A cylinder moves damp plug trays on by one row per stroke. This part drops into a cell, pushes its front wall, and rides back over the next wall.

Datum: its 5 mm axle; x against the push, z up.
- It swings in a slot 3.5 mm wide, open from x -5.5 to +14.5.
- Tip at x -53, z -20.5, which is 5 mm deep in the tray. It must be able to rise at least 7 mm.
- A fixed 4 mm cross pin at x 9, z -3.5 is there to limit the swing.
- A 6 mm spring presses towards -x at z +7.5, its end at x +5, with 11 N.
- At full stroke, seed tubes hang down to z -2 between x -47.5 and -35.5.
- Push: 57 N, 3 mm above the tip.
- Trays weigh 3 kg or more and mustn't be dragged back.
- Wet compost; 20 a year.

All the functions lie in one plane, so this is a flat profile, laser cut from 3 mm stainless 304. It stands wet compost and has a quarter millimetre of play each side in the slot.

The front of the tip is upright, for pushing. As the push acts below the axle, it drives the tip down, not out of the cell. Behind the tip a 30° ramp lifts it over a wall on the way back. The spring gives only 11 x 7.5 / 53 = 1.6 N at the tip, too little to drag a 3 kg tray.

A notch in the tail takes the pin and allows 9° of swing, or 8.5 mm at the tip. Pushing loads the notch's lower jaw with 57 x 17.5 / 9 = 111 N. At 3.5 mm deep it sees 54 MPa.

The arm is slim towards the tip, so that it passes under the tubes with 1 mm to spare even when fully raised. Its thinnest part, 4 mm deep, carries about 43 MPa.

The part in FreeCAD (millimetres):

```python
"""Pawl. Its spring sinks the tip into the compost. It pushes with its front and rides back over a cell wall on its ramp; the pin in its notch ends its swing."""

import math
import FreeCAD as App
import Part
from FreeCAD import Vector

PAWL_T = 3
PAWL_HOLE = 5.2
PAWL_LIFT = 9
PAWL_PIN = (9, -3.5)
PAWL_PIN_D = 4
PAWL_TAIL = 12
PAWL_JAW = 3.5
PAWL_TIP, PAWL_FACE, PAWL_RAMP, PAWL_BELLY, PAWL_NECK = (-53, -20.5), 8.5, 30, -14, (-34, -8.5)  # the tip stands 5 deep in the tray
PAWL_SEAT, PAWL_SEAT_H = (5, 7.5), 9

(pin_x, pin_z), (tip_x, tip_z), (seat_x, seat_z), r = PAWL_PIN, PAWL_TIP, PAWL_SEAT, PAWL_PIN_D / 2
lifted = pin_x * math.sin(math.radians(PAWL_LIFT)) + pin_z * math.cos(math.radians(PAWL_LIFT))
heel = tip_x + (PAWL_BELLY - tip_z) / math.tan(math.radians(PAWL_RAMP))
low, top, shelf = pin_z - r - PAWL_JAW, seat_z + PAWL_SEAT_H / 2, seat_z - PAWL_SEAT_H / 2


def corners(shape):
    """The edges that run through the thickness."""
    return [e for e in shape.Edges if e.BoundBox.YLength > PAWL_T / 2]


plan = [PAWL_TIP, (heel, PAWL_BELLY), (0, low), (PAWL_TAIL, low), (PAWL_TAIL, shelf), (seat_x, shelf), (seat_x, top), (0, top), (-seat_x, shelf), PAWL_NECK,
        (tip_x, tip_z + PAWL_FACE), PAWL_TIP]
outline = Part.makePolygon([Vector(x, -PAWL_T / 2, z) for x, z in plan])
part = Part.Face(outline).extrude(Vector(0, PAWL_T, 0))

part = part.makeFillet(1, [e for e in corners(part) if e.CenterOfMass.z > top - 0.1 or e.CenterOfMass.x > PAWL_TAIL - 0.1
                           or (e.CenterOfMass.x < tip_x + 0.1 and e.CenterOfMass.z > tip_z + 0.1)])
part = part.makeFillet(0.3, [min(corners(part), key=lambda e: e.CenterOfMass.z)])

notch = Part.makeBox(PAWL_TAIL, PAWL_T + 2, lifted - pin_z + 2 * r, Vector(pin_x - r - 1, -PAWL_T / 2 - 1, pin_z - r))
hole = Part.makeCylinder(PAWL_HOLE / 2, PAWL_T + 2, Vector(0, -PAWL_T / 2 - 1, 0), Vector(0, 1, 0))

result = part.cut(notch).cut(hole)
Part.show(result)
```
